This piece runs along the front edge of a studded baseplate and keeps a row of loose circuit modules from sliding forwards. Measure from the baseplate's left front corner and its top face.

- Below: studs 4.8 × 1.7, every 8 mm from x = 4, in the row at y = 4.
- On top: a brick four studs long, from x = 48 to 80, sits with its underside at 9.6 and needs the same studs.
- Behind: a circuit board's front edge at y = 8.5, from x = 6 to 42, between 5.1 and 6.7 up. The other modules start at y = 11 and run on to x = 106.
- Through it, while no modules stand behind: the user's 4.8 mm cross axles pass from front to rear, 5.8 up, midway between studs. With the row in place, an axle that comes out at the rear runs into the modules.

A thumb presses it home with 20 N. It must come off again by hand. Indoor use; one a year.

Ten pitches would reach the far end of the brick on top. I make it twelve, 95.8 mm long, so that it also stands before most of the last module. At 7.8 wide its rear face is at y = 7.9, which leaves the circuit board 0.6 mm.

It is printed in tough resin with the studs up, so that support marks stay on the underside. A mould makes no sense for one piece.

The inside is 4.72 wide and grips the 4.8 studs by 0.08, between walls of 1.54. Thin pins stand between the studs below. Eleven side holes of 4.9 take the axles. Each has a 6.7 mm barrel round it through the hollow inside, and a counterbore of 6.2 × 0.8 at both faces. The twelve top studs are bored 3.2 wide and 2 deep, which leaves 1.3 mm of roof under them.

CAD program (CadQuery, mm):

```python
"""Rail. The origin is the middle of its underside, which lies at x = 48, y = 4 on the baseplate's top face."""

import cadquery as cq

PITCH = 8
BRICK_H = 9.6
PLAY = 0.2  # a brick is this much shorter than its pitches
STUD_D = 4.8
STUD_H = 1.7
STUD_EDGE = 0.3  # lead-in
STUD_BORE = 3.2
STUD_BORE_DEPTH = 2
CLUTCH = 0.08  # interference on a printed stud, which a hand must part again
SEAT_H = 2  # depth of the bore in the pins
ROOF = 1.6
EDGE = 0.15
HOLE_D = 4.9  # drilled to size where an axle runs
HOLE_Z = 5.8
CBORE_D = 6.2
CBORE_DEPTH = 0.8
BARREL_D = 6.7  # wall round a side hole
PIN_BORE = 1.4


def stud_room(columns, rows):
    """Inside size of a brick whose walls grip the studs."""
    return (columns - 1) * PITCH + STUD_D - CLUTCH, (rows - 1) * PITCH + STUD_D - CLUTCH


studs = 12

width = PITCH - PLAY

# walls round the side holes
barrel = (
    cq.Workplane("XZ", origin=(0, 0, HOLE_Z))
    .moveTo(-BARREL_D / 2, 0)
    .threePointArc((0, -BARREL_D / 2), (BARREL_D / 2, 0))
    .lineTo(BARREL_D / 2, BARREL_D / 2)
    .lineTo(-BARREL_D / 2, BARREL_D / 2)
    .close()
    .extrude(width, both=True)
    .val()
)
barrels = (
    cq.Workplane("XY")
    .rarray(PITCH, 1, studs - 1, 1)
    .eachpoint(lambda loc: barrel.moved(loc), useLocalCoordinates=True)
)

# pins between the studs below
pins = (
    cq.Workplane("XY")
    .rarray(PITCH, 1, studs - 1, 1)
    .circle((PITCH - STUD_D + CLUTCH) / 2)
    .extrude(HOLE_Z)
)

room = (
    cq.Workplane("XY")
    .rect(*stud_room(studs, 1))
    .extrude(BRICK_H - ROOF)
    .cut(barrels)
    .cut(pins)
)

brick = (
    cq.Workplane("XY")
    .rect(studs * PITCH - PLAY, width)
    .extrude(BRICK_H)
    .edges("|Z or >Z")
    .fillet(EDGE)
    .cut(room)
)

pin_bores = (
    cq.Workplane("XY")
    .rarray(PITCH, 1, studs - 1, 1)
    .circle(PIN_BORE / 2)
    .extrude(SEAT_H)
)
brick = brick.cut(pin_bores)

for side in (1, -1):
    cbores = (
        cq.Workplane("XZ", origin=(0, side * width / 2, HOLE_Z))
        .rarray(PITCH, 1, studs - 1, 1)
        .circle(CBORE_D / 2)
        .extrude(side * CBORE_DEPTH)
    )
    brick = brick.cut(cbores)

side_holes = (
    cq.Workplane("XZ", origin=(0, 0, HOLE_Z))
    .rarray(PITCH, 1, studs - 1, 1)
    .circle(HOLE_D / 2)
    .extrude(PITCH / 2, both=True)
)
brick = brick.cut(side_holes)

top_studs = (
    cq.Workplane("XY", origin=(0, 0, BRICK_H))
    .rarray(PITCH, 1, studs, 1)
    .circle(STUD_D / 2)
    .extrude(STUD_H)
    .faces(">Z")
    .edges()
    .chamfer(STUD_EDGE)
)
stud_bores = (
    cq.Workplane("XY", origin=(0, 0, BRICK_H + STUD_H))
    .rarray(PITCH, 1, studs, 1)
    .circle(STUD_BORE / 2)
    .extrude(-STUD_BORE_DEPTH)
)

result = brick.union(top_studs).cut(stud_bores)
```
